Four of these join the links of a lifting linkage to the underside of a 12 mm aluminium lift plate. 2,000 a year are needed.

Datum: the plate's underside, above the pin.
- Pin of 20 mm, its axis level and 19 mm below the plate. Head and retaining ring leave 38.2 mm between them. It is pressed into the cheek next to its head: 20.04 mm thick over the first 6 mm, 19.95 mm beyond.
- Link 15 mm thick, with a round eye of 35 mm and a shank as wide.
- The link points 33° below level with the lift down and 71° with it up, always toward the same end.
- Thrust along the link up to 4.7 kN, highest with the lift down.
- The plate may be drilled anywhere above the part and is screwed down from on top.
- Light enough to suit a lift whose mass counts; indoors.

With the lift down the thrust is closest to level, so it tries to tip the clevis. Its line meets the plate 19/tan 33° = 29 mm from the pin. I make the foot 92 mm long, so that point lies well inside its 46 mm half length, and the foot is pressed on rather than levered off. Two M8 threads, 74 mm apart, hold it.

The eye's top comes within 1.5 mm of the plate, so the pocket has to go right through the 12 mm foot. It is 16 mm wide, half a millimetre more than the link on each side, and 54 mm long, which clears the shank at its flattest angle. Its 6.5 mm corners suit a milling cutter.

Two cheeks of 11 mm remain, 38 mm over both, to fit the pin. The pressed one bears on the pin over 6 mm only, and sees 4,700/2/(6 x 20) = 20 MPa. The press fit stretches its hole by up to 0.04/20 = 0.2%, which adds up to about 0.002 x 69,000 = 138 MPa round it. 6061-T6 yields at about 275 MPa, so it is ample and saves mass. The pin hole that takes the press fit has a lead-in. The part is tumbled.

The part in build123d (millimetres):

```python
"""Clevis. It hangs under the lift plate; z points down from its foot."""

from build123d import *

RIB_T = 8
HIGH_Z = 126
LINK_T = 15
PLAY = 0.5
PIN_D = 20
FORK_PLAY = 2
SHIM = (28, 20, 3)
LEAD_IN = 0.5
FORK = LINK_T + 2 * FORK_PLAY + 2 * RIB_T
PIN_GRIP = FORK + SHIM[2]
PLATE_Z = 145
CLEVIS_L, CLEVIS_H, CLEVIS_EAR, CLEVIS_LOBE, CLEVIS_POCKET, CLEVIS_PITCH = 92, 35, 12, 34, 54, 74
CUT = Mode.SUBTRACT
SIDES = (-1, 1)


def level(z):
    return Plane.XY.offset(z)


def outline(points):
    """A polygon through (u, v) or (u, v, corner radius)."""
    flat = [p[:2] for p in points]
    turn = sum(a[0] * b[1] - a[1] * b[0] for a, b in zip(flat, flat[1:] + flat[:1]))
    with BuildSketch() as s:
        Polygon(*(flat if turn > 0 else flat[::-1]), align=None)
        for p in points:
            if len(p) > 2 and p[2] > 0:
                fillet(s.vertices().sort_by_distance((p[0], p[1], 0))[0], p[2])
    return s.sketch


def oblong(u0, u1, v0, v1, r=0):
    return outline([(u0, v0, r), (u1, v0, r), (u1, v1, r), (u0, v1, r)])


def pad(w, h, r=0, at=(0, 0)):
    return oblong(at[0] - w / 2, at[0] + w / 2, at[1] - h / 2, at[1] + h / 2, r)


def discs(d, centres=((0, 0),)):
    with BuildSketch() as s:
        with Locations(*centres):
            Circle(d / 2)
    return s.sketch


def prism(sketch, start, end, mode=Mode.ADD, plane=level, taper=0):
    """Extrudes a sketch from one station to another along the axis of its plane."""
    way = plane(end).origin - plane(start).origin
    faces = [plane(start) * f for f in sketch.faces()]
    extrude([f if f.normal_at().dot(way) > 0 else -f for f in faces], way.length, taper=taper, mode=mode)


def bores(d, centres=((0, 0),), start=-1, end=200, plane=level):
    prism(discs(d, centres), start, end, CUT, plane)


with BuildPart() as p:
    prism(pad(CLEVIS_L, PIN_GRIP), 0, CLEVIS_EAR)
    prism(pad(CLEVIS_LOBE, PIN_GRIP), 0, CLEVIS_H)
    prism(pad(CLEVIS_POCKET, LINK_T + 2 * PLAY, 6.5), 0, CLEVIS_H, CUT)
    bores(8, [(s * CLEVIS_PITCH / 2, 0) for s in SIDES])
    with Locations(Plane((0, PIN_GRIP / 2, PLATE_Z - HIGH_Z), (1, 0, 0), (0, 1, 0))):
        CounterSinkHole(PIN_D / 2, PIN_D / 2 + LEAD_IN, counter_sink_angle=90)

result = p.part
```
